Needed: 100,000 a year of the upper half of a toy robot's left forearm, which closes on a lower half at a flat seam through the elbow axis. Distances run from that axis toward the wrist. A 19 mm round post swings in the elbow and must stop when it leans 5 degrees past square. Its trunnions are 9 mm in diameter out to 11.5 mm from the middle and 7 mm out to 14.4 mm, with 7 × 1.5 mm O-rings at 12.5 mm that must hold the pose. The hand has a 12 mm square neck with a 16 mm square flange at 37.7 to 39.5 mm, and its palm begins at 41.7 mm. Two 2.6 × 8 mm tapping screws come from below on the centre line at 19 and 31 mm, their heads seated 2.8 mm below the seam; round sockets there, 5.1 mm wide and 1.2 mm deep, can locate this half. The toy, up to 650 g, is carried by this hand.

Everything this shell holds is trapped at the seam, so elbow and wrist are half seats that the mould's core can form without slides. It is injection moulded in white ABS with a 1.6 mm basic wall.

At the elbow, a slot 19.6 mm wide lets the post swing. Its front edge lies 10.9 mm ahead of the axis at the seam and catches the post's side at 95 degrees of bend. Thick cheeks beside the slot carry half bores of 9.3 mm, which squeeze the 1.5 mm ring to 1.15 mm. The bores widen toward the seam, so that closing the shells doesn't shave the rubber.

The end wall stands in the gap between palm and flange, from 39.9 to 41.5 mm. A 12.5 mm wide opening takes the neck, and the wall holds back the flange when the toy is carried.

Two bosses with 2.1 mm pilots stand on the centre line. Their ends project 1.2 mm past the seam at 4.9 mm diameter and locate the other half. Inside corners have a 0.8 mm radius round the boss at 31 mm, which stands on a thin wall, and behind the wrist.

The model, in FreeCAD:

```python
"""Forearm top left. The elbow axis is the X axis and the seam the XY plane; the wrist lies toward -Y, so distances toward it are negative here."""

import math
import FreeCAD as App
import Part
from FreeCAD import Vector

WALL, DRAFT, RIB_DRAFT = 1.6, 1.0, 0.6
COVE = WALL / 2  # inside radius between walls
REACH = 40  # ribs and cutters run out to here, past every wall
PLAY = 0.1
LEAD_IN = 0.5
PILOT_D = 2.1
BOSS_D = 5.2
NEST = 1.2
PILOT_DEPTH = 12
ELBOW_RANGE = (45, 95)
RING_CORD = 1.5
RING_SQUEEZE = 0.35
POST_D = 19
TRUNNION_END = 14.4
ELBOW_RING_BORE = 7
FOREARM_TOP = [(15.5, 8, 0), (14, 7, 9), (17.5, 2, 0), (16.7, 1, 10), (12, 0, 15.5), (11.5, -12, 17), (17.5, -27, 0), (16.7, -26, 10), (11, -27, 16.5), (14, -41.5, 0), (13, -41.3, 8), (9, -41.2, 12)]
ELBOW_CAP = ((-39, 6, 13.5, 6, 2.2), (-27, 5, 20, 11.5, 2.2), (-12, 5, 23.5, 14, 2.3), (-2, 8, 23.5, 13.5, 2.3), (5, 11, 21.5, 10, 2.2), (9.5, 13.5, 18.5, 4, 2))
SLEEVE = [(16.3, 7, 0), (14.7, 6.3, 9.4), (18.3, 2, 0), (17.5, 1, 10.4), (12.5, -0.3, 16.2), (11.9, -12, 17.9), (18.4, -25, 0), (17.6, -24.5, 10.4), (11.5, -26.5, 17.6)]
ARM_DISC_Y, ARM_DISC_D, WRIST_Y, WRIST_W = -22, 19, -41.5, 12
ELBOW_DISC_D, ELBOW_DISC_FACE = 15, 19.2
FOREARM_SCREWS = [(0, -19), (0, -31)]


def tan(degrees):
    return math.tan(math.radians(degrees))


def flipped(points):
    return [(-x, *rest) for x, *rest in reversed(points)]


def both(points):
    """A half outline completed by its mirror image."""
    return list(points) + [p for p in flipped(points) if p[0]]


def box(x0, x1, y0, y1):
    return [(x0, y0), (x1, y0), (x1, y1), (x0, y1)]


def polygon(points):
    return Part.Face(Part.makePolygon(points + points[:1]))


def closed(faces):
    """The solid within these faces."""
    skin = Part.makeCompound(faces)
    skin.sewShape()
    return Part.Solid(skin)


def grown(outline, by):
    """The polygon with every side moved outward."""
    sides = [Vector(*b) - Vector(*a) for a, b in zip(outline, outline[1:] + outline[:1])]
    turn = math.copysign(1, sum(Vector(*p).cross(s).z for p, s in zip(outline, sides)))
    normals = [Vector(s.y, -s.x, 0).normalize() * turn for s in sides]
    return [tuple(Vector(*p) + (m + n) * (by / (1 + m.dot(n))))[:2] for p, m, n in zip(outline, normals[-1:] + normals, normals)]


def prism(outline, z0, z1, draft=DRAFT):
    """The outline at z0, drawn to z1 and narrowing by the draft."""
    near = [Vector(x, y, z0) for x, y in outline]
    far = [Vector(x, y, z1) for x, y in grown(outline, -abs(z1 - z0) * tan(draft))]
    walls = [[near[k - 1], near[k], far[k], far[k - 1]] for k in range(len(near))]
    return closed([polygon(corners) for corners in (near, far, *walls)])


def turned(profile, at=(0, 0)):
    """The (radius, height) profile revolved about the vertical through that place."""
    body = polygon([Vector(r, 0, z) for r, z in profile]).revolve(Vector(0, 0, 0), Vector(0, 0, 1), 360)
    body.Placement = App.Placement(Vector(at[0], at[1], 0), App.Rotation())
    return body


def facets(corners, inset=0.0):
    """The faceted body round these corners. With an inset, the room inside it, which is open at the seam."""
    points = [Vector(*c) for c in corners]
    planes = []
    for a in points:
        for b in points:
            for c in points:
                normal = (b - a).cross(c - a)
                if normal.Length < 1e-6:
                    continue
                normal.normalize()
                if all((p - a).dot(normal) < 1e-7 for p in points) and all((normal - n).Length > 1e-6 for _, n in planes):
                    shift = 1.0 if inset and normal.z < -0.9999 else -inset
                    planes.append((a + normal * shift, normal))
    faces = []
    for origin, normal in planes:
        u = normal.cross(Vector(0, 1, 0) if abs(normal.y) < 0.9 else Vector(1, 0, 0)).normalize()
        v = normal.cross(u)
        ring = [origin + u * x + v * y for x, y in box(-500, 500, -500, 500)]
        for other, away in planes:
            heights = [(p - other).dot(away) for p in ring]
            steps = zip(ring, ring[1:] + ring[:1], heights, heights[1:] + heights[:1])
            ring = [p for a, b, g, h in steps for p in [a] * (g <= 1e-7) + ([a + (b - a) * (g / (g - h))] if min(g, h) < -1e-7 < 1e-7 < max(g, h) else [])]
        if len(ring) > 2:
            faces.append(polygon(ring))
    return closed(faces)


def between(rows, y):
    """The row at y, on curves that pass through the rows and never overshoot them."""
    y = min(max(y, rows[0][0]), rows[-1][0])
    k = min(sum(r[0] <= y for r in rows), len(rows) - 1) - 1
    rate = lambda j, i: (rows[j + 1][i] - rows[j][i]) / (rows[j + 1][0] - rows[j][0])
    blend = lambda p, q: 2 * p * q / (p + q) if p * q > 0 else 0
    slope = lambda j, i: blend(rate(max(j - 1, 0), i), rate(min(j, len(rows) - 2), i))
    h = rows[k + 1][0] - rows[k][0]
    t = (y - rows[k][0]) / h
    return [(1 + 2 * t) * (1 - t) ** 2 * rows[k][i] + t * t * (3 - 2 * t) * rows[k + 1][i] + h * t * (1 - t) * ((1 - t) * slope(k, i) - t * slope(k + 1, i)) for i in range(1, 5)]


def running(steps):
    """The running total of the steps, from 0."""
    run = [0.0]
    for step in steps:
        run.append(run[-1] + step)
    return run


def spline(points, start, end):
    """The cubic through 11 points at the parameters 0 to 10, with these derivatives at its ends."""
    poles = [points[0], points[0] + start * (1 / 3), *points[1:-1], points[-1] - end * (1 / 3), points[-1]]
    for _ in range(40):  # each pass brings the inner poles closer to the curve that meets the points
        for k in range(2, 11):
            a, b = 1 / 4 if k == 2 else 1 / 6, 1 / 4 if k == 10 else 1 / 6
            poles[k] = (points[k - 1] - poles[k - 1] * a - poles[k + 1] * b) * (1 / (1 - a - b))
    curve = Part.BSplineCurve()
    curve.buildFromPolesMultsKnots(poles, [4] + [1] * 9 + [4], [float(k) for k in range(11)], False, 3)
    return curve.toShape()


def arch(y, x0, x1, height, fullness, base, lean):
    """One section of a smooth half body: fullness 2 is an ellipse, 4 nearly square. Its flanks leave the seam at four times the draft."""
    middle, half, rise = (x0 + x1) / 2, (x1 - x0) / 2, height - base
    tuck = min(tan(2 * DRAFT) * rise, half / 2)
    turns = [k * math.pi / 200 for k in range(201)]
    ups = [abs(math.sin(t)) ** (2 / fullness) * (0 < k < 200) for k, t in enumerate(turns)]
    fine = [Vector(middle + (half - tuck * u) * math.copysign(abs(math.cos(t)) ** (2 / fullness), math.cos(t)), y + lean * (base + rise * u), base + rise * u) for t, u in zip(turns, ups)]
    run = running((b - a).Length for a, b in zip(fine, fine[1:]))
    points = [fine[0]]
    for k in range(1, 10):
        s = run[-1] * k / 10
        i = sum(d <= s for d in run) - 1
        points.append(fine[i] + (fine[i + 1] - fine[i]) * ((s - run[i]) / (run[i + 1] - run[i])))
    points.append(fine[-1])
    start, end = [Vector(-tuck * 2, lean * way * rise, way * rise).normalize() * (run[-1] / 10) for way in (1, -1)]
    return Part.Wire([spline(points, start, end), Part.makeLine(fine[-1], fine[0])])


def hump(rows, inset=0.0):
    """The smooth half body through the rows. An inset gives the room inside it, open at the seam."""
    y0, y1 = rows[0][0] + inset, rows[-1][0] - inset
    ball = {(inset * math.sin(k * math.pi / 12), inset * math.cos(k * math.pi / 12)) for k in range(-6, 7)}

    def row(y):
        near = [(between(rows, y + dy), dz) for dy, dz in ball]
        return y, max(r[0] + d for r, d in near), min(r[1] - d for r, d in near), min(r[2] - d for r, d in near), between(rows, y)[3]

    fine = [row(y0 + (y1 - y0) * k / 120) for k in range(121)]
    run = running(math.hypot(b[0] - a[0], max(abs(v - u) for u, v in zip(a[1:4], b[1:4]))) for a, b in zip(fine, fine[1:]))
    count = min(max(2 * len(rows), 4), 22)
    even = []
    for k in range(count + 1):
        s = run[-1] * k / count
        i = min(sum(d <= s for d in run), 120) - 1
        even.append(row(fine[i][0] + (fine[i + 1][0] - fine[i][0]) * (s - run[i]) / (run[i + 1] - run[i])))
    sections = [arch(*r, -1.0 * (inset > 0), tan(DRAFT) * (y0 + y1 - 2 * r[0]) / (y1 - y0)) for r in even]
    body = Part.makeLoft(sections, True, False, False, 8)
    seam, *others = sorted(body.Faces, key=lambda f: f.CenterOfMass.z)
    flat = Part.makeFace([seam.OuterWire], "Part::FaceMakerBullseye")
    return closed([*flat.Faces, *others])


def pair(shape):
    return [shape, shape.mirror(Vector(0, 0, 0), Vector(1, 0, 0))]


def tube(at, d, bore, z0, z1=REACH):
    """A drafted boss whose free end is at z0. A screw's pilot hole ends before its pin gets too slender."""
    length = abs(z1 - z0)
    depth = min(length, PILOT_DEPTH) if (d, bore) == (BOSS_D, PILOT_D) else length
    floor, slope = z0 + math.copysign(depth, z1 - z0), tan(RIB_DRAFT)
    end = [(0, z1), (0, floor)] * (depth < length)
    return turned([(bore / 2, z0), (d / 2, z0), (d / 2 + length * slope, z1), *end, (bore / 2 - depth * slope, floor)], at)


def bosses(places):
    return [tube(at, BOSS_D, PILOT_D, 0) for at in places]


def nests(places):
    """The ends of the bosses, which stand past the seam and locate the other half."""
    return [tube(at, BOSS_D - 0.3, PILOT_D, -NEST, 0.5) for at in places]


def eased_mouth(r, start, end):
    """It widens a half bore toward the seam, so that the closing shells squeeze the O-ring and don't shave it."""
    depth, flare = r * 0.4, tan(20)
    mouth = prism([(-1, r + LEAD_IN + flare), (depth, r + LEAD_IN - depth * flare - 0.1), (depth, depth * flare + 0.1 - r - LEAD_IN), (-1, -r - LEAD_IN - flare)], start, end, 0)
    mouth.Placement = App.Placement(Vector(0, 0, 0), App.Rotation(Vector(1, 0, 1), 180))
    return mouth


def forearm_form(inset=0.0):
    return facets(both(FOREARM_TOP), inset).fuse(hump(ELBOW_CAP, inset)).removeSplitter()


def elbow_window():
    """Cutter of the fork in which the post swings; its front edge stops the bend."""
    half, over = POST_D / 2 + 0.3, ELBOW_RANGE[1] - 90
    front = POST_D / 2 / math.cos(math.radians(over)) + 17 * tan(over) - 17 * tan(RIB_DRAFT) + 0.05
    return prism(box(-half, half, -front, 20), -1.5, REACH, -RIB_DRAFT)


def wrist_hole():
    return prism(box(-WRIST_W / 2 - 0.25, WRIST_W / 2 + 0.25, WRIST_Y - 2, WRIST_Y + 3), -1, WRIST_W / 2 + PLAY)


def make_forearm_top_left():
    inner = POST_D / 2 + 0.6
    inside = bosses(FOREARM_SCREWS) + pair(prism(box(inner, TRUNNION_END + 0.1, -7, 10), 0, REACH, -RIB_DRAFT))
    bore, end = ELBOW_RING_BORE / 2 + RING_CORD - RING_SQUEEZE, ELBOW_RING_BORE / 2 + 0.15
    socket = turned([(0, 8), (bore, 8), (bore, 13.45), (end, 13.5), (end, TRUNNION_END + 0.4), (0, TRUNNION_END + 0.4)])
    socket.Placement = App.Placement(Vector(0, 0, 0), App.Rotation(Vector(0, 1, 0), 90))
    mouth = eased_mouth(bore, 8.1, 13.4)
    sockets = [socket, mouth]
    sockets += [s.rotated(Vector(0, 0, 0), Vector(0, 0, 1), 180) for s in sockets]

    # the half disc above the seam, on the side away from the elbow cap
    profile = [(0, 15), (ELBOW_DISC_D / 2, 15), (ELBOW_DISC_D / 2, ELBOW_DISC_FACE - 0.7), (ELBOW_DISC_D / 2 - 0.5, ELBOW_DISC_FACE - 0.2), (0, ELBOW_DISC_FACE)]
    disc = polygon([Vector(-h, r, 0) for r, h in profile]).revolve(Vector(0, 0, 0), Vector(1, 0, 0), 180)

    skin = forearm_form().multiFuse([facets(both(SLEEVE)), disc]).removeSplitter()
    arm_disc = Part.makeCone(ARM_DISC_D / 2, ARM_DISC_D / 2 - (19.8 - 14.5) * tan(6), 19.8 - 14.5, Vector(0, ARM_DISC_Y, 14.5))
    skin = skin.fuse(arm_disc).removeSplitter()
    skin = skin.cut(turned([(5.2, 20), (5.5, 19.2), (6.3, 19.2), (6.6, 20)], (0, ARM_DISC_Y)))

    # the skin less its room, in which bosses and ribs are left standing
    room = forearm_form(WALL)
    for body in inside:
        room = room.cut(body)
    half = skin.cut(room).removeSplitter()
    for cutter in [elbow_window(), wrist_hole(), *sockets]:
        half = half.cut(cutter)
    half = half.multiFuse(nests(FOREARM_SCREWS)).removeSplitter()

    # round the boss that stands on a thin wall, and behind the wrist
    boss_root, wrist_corners = [], []
    for edge in half.Edges:
        b = edge.BoundBox
        width = max(b.XMax, -b.XMin)
        if width < 5 and b.YMin > -36 and b.YMax < -26 and b.ZMin > 12.3 and b.ZMax < 16.5:
            boss_root.append(edge)
        elif 7 < width < 13 and b.YMin > -40.5 and b.YMax < -39 and 0.1 < b.ZMax < 13:
            wrist_corners.append(edge)
    return half.makeFillet(COVE, boss_root + wrist_corners)


result = make_forearm_top_left()
Part.show(result)
```
